- Lever that turns a servo's torque into a push on a link. Datum: end face of the output shaft, on its axis.
- Shaft: 25-tooth servo spline, 5.9 mm outside, 3.8 mm long, with an M3 thread in its end.
- The servo's case begins 3.9 mm below the datum and must not be touched.
- Links: 3 mm holes at 20 and 24 mm from the axis.
- At the outer hole: 94 N rated, 286 N in stall, in both directions, without play on the spline.
- Fitted and removed often with hand tools; used outdoors in dust and the odd splash.
- 1,500 a year, one packed with each servo.

Reversing loads would soon wear a plain push-on socket loose, so the hub clamps. It is slit right through, 1 mm wide, and two M1.6 screws, 4.9 mm either side of the axis, close it on the spline. The M3 screw holds it axially.

- The socket is 3.5 mm deep, which keeps the hub 0.4 mm off the case.
- The hub is 14.6 mm across and 6 high, for the clamp screws and a recess for the M3 head.
- The lever is 7.2 wide and 3 thick. The slit ends in a 2.6 mm hole at 9.8 mm. The weakest section lies behind it, 7.9 mm from the axis, where stall gives 286 x 16.1 = 4,600 N mm, or 4,600 x 3.6 / 93 = 178 MPa with the halves clamped.

6061-T6 yields at about 276 MPa, so it is enough and light. The arm is milled, the socket broached, and all of it anodised. Beyond the socket's blind floor there is only the 3.2 mm hole for the M3 screw, so teeth that ran right down to it would give the broach no room to run out or leave its chips. The socket therefore has a groove at its floor, 6.2 mm across and 0.4 mm high; the shaft's end is chamfered by as much, so the spline loses hardly any grip.

The part in FreeCAD (millimetres):

```python
"""Arm. The origin is the middle of the hub's underside, 3.5 mm below the end face of the shaft; z runs up, away from the servo."""

import math
import FreeCAD as App
import Part
from FreeCAD import Vector

M1_6_D, M1_6_CLEAR = 1.6, 1.8
M3_D, M3_CLEAR = 3, 3.2
SPLINE_TEETH, SPLINE_D, SPLINE_DEPTH = 25, 5.9, 0.3  # 25T servo spline, 90 degree serrations
SPLINE_CHAMFER = 0.4
HUB_D, ARM_WIDTH, ARM_REACH, ARM_BLEND, ARM_CHAMFER, ARM_HOLES = 14.6, 7.2, 27.4, 3, 0.3, (20, 24)
ARM_RECESS_D, SLIT, SLIT_END_Y, SLIT_END_D = 7.7, 1, 9.8, 2.6
HUB_H, ARM_T, ARM_RECESS, SOCKET_L, SOCKET_PILOT, SPLINE_PLAY = 6, 3, 0.8, 3.5, 5.5, 0.04
SOCKET_UNDERCUT_D, SOCKET_UNDERCUT_H = 6.2, 0.4  # for the broach to run out, level with the chamfer on the shaft's end
CLAMP_Y, CLAMP_Z, CLAMP_SEAT, CLAMP_SEAT_D = 4.9, 2.6, 1.6, 3.3
X = Vector(1, 0, 0)


def polar(r, angle):
    return Vector(r * math.cos(angle), r * math.sin(angle), 0)


def arm_socket_outline():
    """25T servo spline, with the tips of its teeth cut back to the pilot hole."""
    outer = (SPLINE_D + SPLINE_PLAY) / 2
    inner = SOCKET_PILOT / 2
    apex = outer - SPLINE_DEPTH
    pitch = 2 * math.pi / SPLINE_TEETH

    def half_tooth(r):
        """Half the angle that a tooth takes up at radius r; its flanks are at 45 degrees."""
        return math.asin((math.sqrt(2 * r**2 - apex**2) - apex) / 2 / r)

    root, tip = half_tooth(outer), half_tooth(inner)
    edges = []
    for i in range(SPLINE_TEETH):
        a = i * pitch
        p1, p2 = polar(outer, a - root), polar(inner, a - tip)
        p3, p4 = polar(inner, a + tip), polar(outer, a + root)
        edges += [
            Part.LineSegment(p1, p2).toShape(),
            Part.Arc(p2, polar(inner, a), p3).toShape(),
            Part.LineSegment(p3, p4).toShape(),
            Part.Arc(p4, polar(outer, a + pitch / 2), polar(outer, a + pitch - root)).toShape(),
        ]
    return Part.Face(Part.Wire(edges))


def arm_outline():
    r, x = HUB_D / 2, ARM_WIDTH / 2
    end_y = ARM_REACH - x
    # centre of the blend between hub and arm
    angle = math.acos((x + ARM_BLEND) / (r + ARM_BLEND))
    centre = polar(r + ARM_BLEND, angle)
    on_hub = polar(r, angle)
    middle = centre - polar(ARM_BLEND, angle / 2)

    def left(p):
        return Vector(-p.x, p.y, 0)

    on_arm, end = Vector(x, centre.y, 0), Vector(x, end_y, 0)
    curves = [
        Part.Arc(left(on_hub), Vector(0, -r, 0), on_hub),
        Part.Arc(on_hub, middle, on_arm),
        Part.LineSegment(on_arm, end),
        Part.Arc(end, Vector(0, ARM_REACH, 0), left(end)),
        Part.LineSegment(left(end), left(on_arm)),
        Part.Arc(left(on_arm), left(middle), left(on_hub)),
    ]
    return Part.Face(Part.Wire([c.toShape() for c in curves]))


arm = arm_outline().translated(Vector(0, 0, HUB_H - ARM_T)).extrude(Vector(0, 0, ARM_T))
arm = arm.makeChamfer(ARM_CHAMFER, [e for e in arm.Edges if e.CenterOfMass.z > HUB_H - 0.01])
arm = arm.fuse(Part.makeCylinder(HUB_D / 2, HUB_H - ARM_T))

lead_r = SOCKET_PILOT / 2 + SPLINE_CHAMFER
cuts = [
    arm_socket_outline().extrude(Vector(0, 0, SOCKET_L)),
    Part.makeCone(lead_r, 0, lead_r),  # lead-in
    # groove at the socket's floor
    Part.makeCylinder(SOCKET_UNDERCUT_D / 2, SOCKET_UNDERCUT_H, Vector(0, 0, SOCKET_L - SOCKET_UNDERCUT_H)),
    Part.makeCylinder(M3_CLEAR / 2, HUB_H),
    Part.makeCylinder(ARM_RECESS_D / 2, ARM_RECESS, Vector(0, 0, HUB_H - ARM_RECESS)),
]
for y in ARM_HOLES:
    cuts.append(Part.makeCylinder(M3_D / 2, HUB_H, Vector(0, y, 0)))
cuts.append(Part.makeCylinder(SLIT_END_D / 2, HUB_H, Vector(0, SLIT_END_Y, 0)))
cuts.append(Part.makeBox(SLIT, SLIT_END_Y + HUB_D, HUB_H, Vector(-SLIT / 2, -HUB_D, 0)))
for side in (-1, 1):  # clamp screws
    y = side * CLAMP_Y
    cuts.append(Part.makeCylinder(M1_6_D / 2, HUB_D, Vector(-HUB_D / 2, y, CLAMP_Z), X))
    cuts.append(Part.makeCylinder(M1_6_CLEAR / 2, HUB_D / 2, Vector(0, y, CLAMP_Z), X))
    cuts.append(Part.makeCylinder(CLAMP_SEAT_D / 2, HUB_D / 2, Vector(CLAMP_SEAT, y, CLAMP_Z), X))

for tool in cuts:
    arm = arm.cut(tool)

result = arm.removeSplitter()
Part.show(result)
```
